This is the roof of a robot mower's sealed box, outdoors under a loose shell and hosed (IP66). Coordinates (x,y,z) in mm start at centreline, rear axle and lawn. The box's 3.2 mm rim ends at z 151; its outline spans x ±125.7, y −375.2 to 93.2, but only to y 71.2 within x ±66.9. A foam ring 3.7 high seals it. Sixteen screw posts end at z 153.5: (±134.8; −325, −250, −170, −90, −10, 66), (±55,−384.3), (±35,80.3). A 20 mm spindle turns at (0,−168), under a knob at z 199.5. Boards hang inside: display 92×80 at (0,−76,208), antenna 60×50 at (0,−300,141), sensors 62×26 at (±73,−320,157). The roof also takes a glued 64×38 window at (0,−94), five 9 mm rubber keys 15 apart at y −60, a sealed M12 connector with an M16 shank at (48,46), a membrane vent over a 4 mm hole at (−60,−10) and, under the knob, a sprung 5 mm detent ball at (0,−137.3). Spring posts stand at (±100,−268,156.5) and (±100,16,190), on screws ±17 in y. Shell buffers, 22 across, at (±60,−320), z 173.5 to 180.5, must stop after 6 mm. Shell pegs, 11.6 across, reach z 183 at (±69,42) and must stop after 2.5 mm sideways; between them the pressed stop button's plunger comes down to z 166 at (0,60). 20,000 a year.

The lid must seal one long rim and still reach many heights, so I mould it in PC-ABS, 3 mm thick, as a flat flange with raised decks. The flange rests on the screw posts at 153.5, which squeezes the foam from 3.7 to 2.5 mm, about a third. Two lips, 6 mm deep, hold the foam between them and straddle the box's rim.

The decks follow what lies under or on them: 169 over the sensors, 190 at the rear posts, 199 under the knob and 222 over the display. The rear deck is notched round the shell's pegs. The boards hang on bosses from inside, so their screws don't pierce the roof.

Round each buffer stands a fence of 17 mm inner radius, the buffer's 11 plus 6 of float. Six gussets back it against blows, and a gap toward the middle drains it. The spindle's bore has a gland for an O-ring at its top.

The part in build123d (millimetres):

```python
"""Lid."""

import math
from build123d import *

WALL, TUB_WALL = 3, 3.5
COVE = WALL / 2
CREASE = 20
BOSS_D = 7
PILOT = 2.7
CLEAR = 3.9
SMALL_BOSS_D = 5.8
SMALL_PILOT = 2.3
BOSS_DRAFT = 0.6
SIDES = (1, -1)
MAGNET_D = 8
SIDE_STOP_X = 69
SIDE_STOP_Z = 183
SIDE_FLOAT = 2.5
TUB_X, TUB_FRONT, TUB_REAR, NOTCH_X, NOTCH_Y = 124.5, -374, 92, 68, 70
TUB = [(TUB_X, TUB_FRONT, 36), (TUB_X, TUB_REAR, 10), (NOTCH_X, TUB_REAR, 6), (NOTCH_X, NOTCH_Y, 6)]
LID_Z = 153.5
LID_TOP = LID_Z + WALL
EAR_OUT = 10.3
LID_EARS = [(s * TUB_X, y, 90 - 90 * s) for y in (-325, -250, -170, -90, -10, 66) for s in SIDES] + [(s * 55, TUB_FRONT, -90) for s in SIDES] + [(s * 35, NOTCH_Y, 90) for s in SIDES]
LID_SCREWS = [(x + EAR_OUT * round(math.cos(math.radians(a))), y + EAR_OUT * round(math.sin(math.radians(a)))) for x, y, a in LID_EARS]
KNOB_DECK, REAR_DECK, PANEL_DECK, SENSOR_DECK = 199, 190, 222, 169
POSTS = [(s * 100, y, z) for y, z in ((-268, LID_TOP), (16, REAR_DECK)) for s in SIDES]
POST_SPAN = 17
FLOAT = 6
CASTER_Y = -320
BUMP_X = 60
BUMP_MAGNET_Z = SENSOR_DECK + 4.5
BUMP_BOSS_D = MAGNET_D + 3.6
BUFFER_D = 22
BOARD_T = 1.6
PANEL_AT = (0, -76, 208)
PANEL_HOLES = [(s * 41, y) for y in (-34, 34) for s in SIDES]
AERIAL_AT = (0, -300, 141)
AERIAL_HOLES = [(s * 25, 0) for s in SIDES]
HALL_X = 73
HALL_HOLES = [(-3, s * 8.5) for s in SIDES]
HALL_DROP = 9
HALL_AT = [(s * HALL_X, CASTER_Y, SENSOR_DECK - WALL - HALL_DROP) for s in SIDES]
HALL_SCREWS = [(s * (HALL_X + x), CASTER_Y + y) for s in SIDES for x, y in HALL_HOLES]
LCD_Y = -94
WINDOW = (64, 38)
KEY_Y = -60
KEYS = 5
KEY_PITCH = 15
KEY_D = 9
VENT = (-60, -10)
SHELL_SOCKET = (48, 46, LID_TOP)
SHELL_SOCKET_D = 16
CUTTER_Y = -168
KNOB_TURN = 150
SETTINGS = 7
CAM_POST_Z = 180
SPINDLE_D = 20
KNOB_R = 32
DETENT_R = 30.75
BALL_D = 5
DETENT_FLOOR = 188
SPINDLE_GLAND = 24.2


def tan(degrees):
    return math.tan(math.radians(degrees))


def around(at, offsets):
    return [(at[0] + x, at[1] + y) for x, y in offsets]


def peg(x, y, z0, z1, d0, d1=None):
    """A cylinder or cone that is d0 across at height z0 and d1 at z1."""
    (low, below), (high, above) = sorted([(z0, d0), (z1, d0 if d1 is None else d1)])
    foot = Plane(origin=(x, y, low))
    return Solid.make_cylinder(below / 2, high - low, foot) if below == above else Solid.make_cone(below / 2, above / 2, high - low, foot)


def boss(x, y, root, tip, d=BOSS_D):
    """A drafted boss, or a cored hole, that is d across at its tip."""
    return peg(x, y, root, tip, d + 2 * abs(tip - root) * tan(BOSS_DRAFT), d)


def pilot(x, y, mouth, floor, d=PILOT):
    """A cored hole for a thread-forming screw."""
    return peg(x, y, mouth, floor, d, d - 2 * abs(floor - mouth) * tan(BOSS_DRAFT))


def both_sides(corners):
    """A whole outline from the corners of its left half, front to rear."""
    return [*corners, *((-c[0], *c[1:]) for c in reversed(corners) if c[0])]


def rect(w, l, r=0, x=0, y=0):
    return [(x + i * w / 2, y + k * l / 2, r) for i, k in ((1, -1), (1, 1), (-1, 1), (-1, -1))]


def outline(corners, z, inset=0.0):
    """A closed outline through corners (x, y, radius), counter-clockwise, moved inward by inset."""
    points, bends = [Vector(c[0], c[1], z) for c in corners], []
    for k, corner in enumerate(corners):
        u, v = (points[k] - points[k - 1]).normalized(), (points[(k + 1) % len(points)] - points[k]).normalized()
        at = points[k] + Vector(-u.Y - v.Y, u.X + v.X) * (inset / (1 + u.dot(v)))
        if len(corner) < 3 or not corner[2]:
            bends.append([at])
            continue
        r, half = max(corner[2] - math.copysign(1, u.cross(v).Z) * inset, 0.4), math.acos(u.dot(v)) / 2
        bends.append([at - u * r * math.tan(half), at + (v - u).normalized() * (r / math.cos(half) - r), at + v * r * math.tan(half)])
    edges = []
    for before, bend in zip(bends[-1:] + bends, bends):
        edges += [Edge.make_line(before[-1], bend[0])] + ([Edge.make_three_point_arc(*bend)] if len(bend) > 1 else [])
    return Wire(edges)


def drafted(corners, z0, z1, draft=1.0, inset=0.0):
    """An outline at z0, drawn to z1 and narrowing on the way by draft."""
    if not draft:
        return Solid.extrude(Face(outline(corners, z0, inset)), (0, 0, z1 - z0))
    return Solid.make_loft([outline(corners, z0, inset), outline(corners, z1, inset + abs(z1 - z0) * tan(draft))], ruled=True)


def rib(a, b, root, tip, t=1.8):
    """A drafted rib from a to b, t thick at its tip."""
    way = Vector(*b) - Vector(*a)
    grown = 2 * abs(tip - root) * tan(BOSS_DRAFT)
    return Pos((Vector(*a) + Vector(*b)) / 2) * Rot(0, 0, math.degrees(math.atan2(way.Y, way.X))) * drafted(rect(way.length + grown, t + grown), root, tip, BOSS_DRAFT)


def turned(profile):
    """A solid of revolution about z from points (radius, z)."""
    return Solid.revolve(Face(Wire.make_polygon([(r, 0, z) for r, z in profile])), 360, Axis.Z)


def creases(shape, hollow=False, where=lambda at: True):
    """The sharp edges of a shape, or with hollow its sharp inside corners, whose middles lie where asked."""
    solid, normals, found = shape.solid(), {}, []
    for face in solid.faces():
        for edge in face.edges().filter_by(lambda edge: edge.length > 0.01 and where(edge @ 0.5)):
            normals.setdefault(edge, []).append(face.normal_at(edge @ 0.5))
    for edge, ways in normals.items():
        if ways[0].get_angle(ways[-1]) > CREASE and solid.is_inside(edge @ 0.5 + (ways[0] - ways[-1]) * 0.05) == hollow:
            found.append(edge)
    return found


def crowned(solid, radius, end=-1):
    """A solid with the rim of its top face rounded, or with end 0 that of its bottom face."""
    return solid.fillet(radius, solid.faces().sort_by(Axis.Z)[end].edges())


def lid_towers(t):
    """The raised decks of the lid, t inside their skin. The shell's side stops hang in the notch of the rear one."""
    notch = SIDE_STOP_X + BUMP_BOSS_D / 2 + SIDE_FLOAT - (SIDE_STOP_Z - LID_Z - 1) * tan(1.5)
    plans = [(both_sides([(116, -110, 14), (116, 62, 10), (notch, 62, 5), (notch, 22, 5)]), REAR_DECK), (both_sides([(74, -228, 62), (74, -98, 8)]), KNOB_DECK), (rect(104, 96, 7, 0, PANEL_AT[1]), PANEL_DECK)]
    plans += [(rect(84, 52, 8, s * 77, CASTER_Y), SENSOR_DECK) for s in SIDES]
    return [drafted(corners, LID_Z + 1 - t, top - t, 1.5, t) for corners, top in plans]


def tub_ring(z0, z1, outer, inner, draft=0.0):
    with BuildPart() as ring:
        add(drafted(both_sides(TUB), z0, z1, draft, outer))
        add(drafted(both_sides(TUB), z0, z1, -draft, inner), mode=Mode.SUBTRACT)
    return ring.part


KEY_XS = [KEY_PITCH * (k - (KEYS - 1) / 2) for k in range(KEYS)]

under = PANEL_DECK - WALL
hangers = [(x, y, under, PANEL_AT[2] + BOARD_T) for x, y in around(PANEL_AT, PANEL_HOLES)] + [(x, y, LID_Z, AERIAL_AT[2] + BOARD_T) for x, y in around(AERIAL_AT, AERIAL_HOLES)]
hall_hangers = [(x, y, SENSOR_DECK - WALL, HALL_AT[0][2] + BOARD_T) for x, y in HALL_SCREWS]
feet = [(x, y + s * POST_SPAN, z) for x, y, z in POSTS for s in SIDES]
detent = (0, CUTTER_Y + DETENT_R)
reach, top = BUFFER_D / 2 + FLOAT, BUMP_MAGNET_Z + 4.5
with BuildPart() as fence:  # it ends the shell's float round each buffer, and drains toward the middle
    add(turned([(reach - 1.2, SENSOR_DECK), (reach + 4, SENSOR_DECK), (reach + 3, SENSOR_DECK + 1.2), (reach + 2.6, top), (reach + 0.1, top), (reach - 0.1, SENSOR_DECK + 1.2)]))
    for a in (60, 90, 120, 240, 270, 300):  # gussets
        add(Rot(0, 0, a) * Solid.make_loft([outline(rect(l, w, 0, reach + 1 + l / 2), z) for l, w, z in ((6.5, 2.2, SENSOR_DECK), (2, 1.8, top - 1))], ruled=True))
    add(drafted(rect(12, 3, 0, -reach), SENSOR_DECK, top + 1, -1), mode=Mode.SUBTRACT)
with BuildPart() as lid:
    add(drafted(both_sides(TUB), LID_Z, LID_TOP, 2, -4.3))
    add(lid_towers(0))
    fillet(creases(lid.part, True), COVE)
    add([Pos(x, y) * Rot(0, 0, a) * drafted([(2, -9), (EAR_OUT + 4.2, -4.5, 2.5), (EAR_OUT + 4.2, 4.5, 2.5), (2, 9)], LID_Z, LID_TOP, 2) for x, y, a in LID_EARS])
    add([crowned(tower, COVE) for tower in lid_towers(WALL)], mode=Mode.SUBTRACT)
    add([Pos(s * BUMP_X, CASTER_Y) * Rot(0, 0, 90 - 90 * s) * fence.part for s in SIDES])
    add([tub_ring(LID_Z, LID_Z - 6, outer, outer + 2, 1) for outer in (-4.15, TUB_WALL - 0.55)])  # the groove for the rim seal
    add([boss(x, y, root + 1, tip, SMALL_BOSS_D) for x, y, root, tip in hangers + hall_hangers])
    add([boss(x, y, z - 1, z - 11, SMALL_BOSS_D) for x, y, z in feet])
    add([rib((-115, y), (115, y), REAR_DECK - 1, REAR_DECK - WALL - 8) for y in (-20, 10)] + [rib((-x, y), (x, y), LID_Z + 1, LID_Z - 4) for x, y in ((116, -354), (121, -240))])
    add([boss(0, CUTTER_Y, KNOB_DECK - 1, CAM_POST_Z + 4.4, SPINDLE_D + 5.4), boss(0, CUTTER_Y, KNOB_DECK - 1, KNOB_DECK - 5.5, SPINDLE_D + 9), boss(*detent, KNOB_DECK - 1, DETENT_FLOOR - 2, BALL_D + 4.4)])
    add([pilot(x, y, tip, root + 1, SMALL_PILOT) for x, y, root, tip in hangers + hall_hangers], mode=Mode.SUBTRACT)
    add([pilot(x, y, z, z - 9.5, SMALL_PILOT) for x, y, z in feet], mode=Mode.SUBTRACT)
    add([peg(x, y, LID_Z, LID_TOP, CLEAR) for x, y in LID_SCREWS], mode=Mode.SUBTRACT)
    add([boss(0, CUTTER_Y, KNOB_DECK, CAM_POST_Z, SPINDLE_D + 0.3), peg(0, CUTTER_Y, KNOB_DECK - 3, KNOB_DECK, SPINDLE_GLAND), peg(*detent, DETENT_FLOOR, KNOB_DECK, BALL_D + 0.3)], mode=Mode.SUBTRACT)
    add([drafted(rect(WINDOW[0] + 0.6, WINDOW[1] + 0.6, 3.3, 0, LCD_Y), PANEL_DECK - 1.1, PANEL_DECK, 0), drafted(rect(WINDOW[0] - 8, WINDOW[1] - 8, 1, 0, LCD_Y), under, PANEL_DECK, 0)], mode=Mode.SUBTRACT)
    add([peg(x, KEY_Y, under, PANEL_DECK, KEY_D + 0.8) for x in KEY_XS], mode=Mode.SUBTRACT)
    add([peg(*SHELL_SOCKET[:2], LID_Z, LID_TOP, SHELL_SOCKET_D + 0.2), peg(*VENT, REAR_DECK - WALL, REAR_DECK, 4)], mode=Mode.SUBTRACT)
    with BuildSketch(Plane(origin=(0, CUTTER_Y, KNOB_DECK))):  # a tick for each 5 mm of cutting height
        with PolarLocations(KNOB_R + 5, SETTINGS, 15, KNOB_TURN, endpoint=True):
            Rectangle(6, 1.2)
    extrude(amount=-0.5, mode=Mode.SUBTRACT)

result = lid.part
```
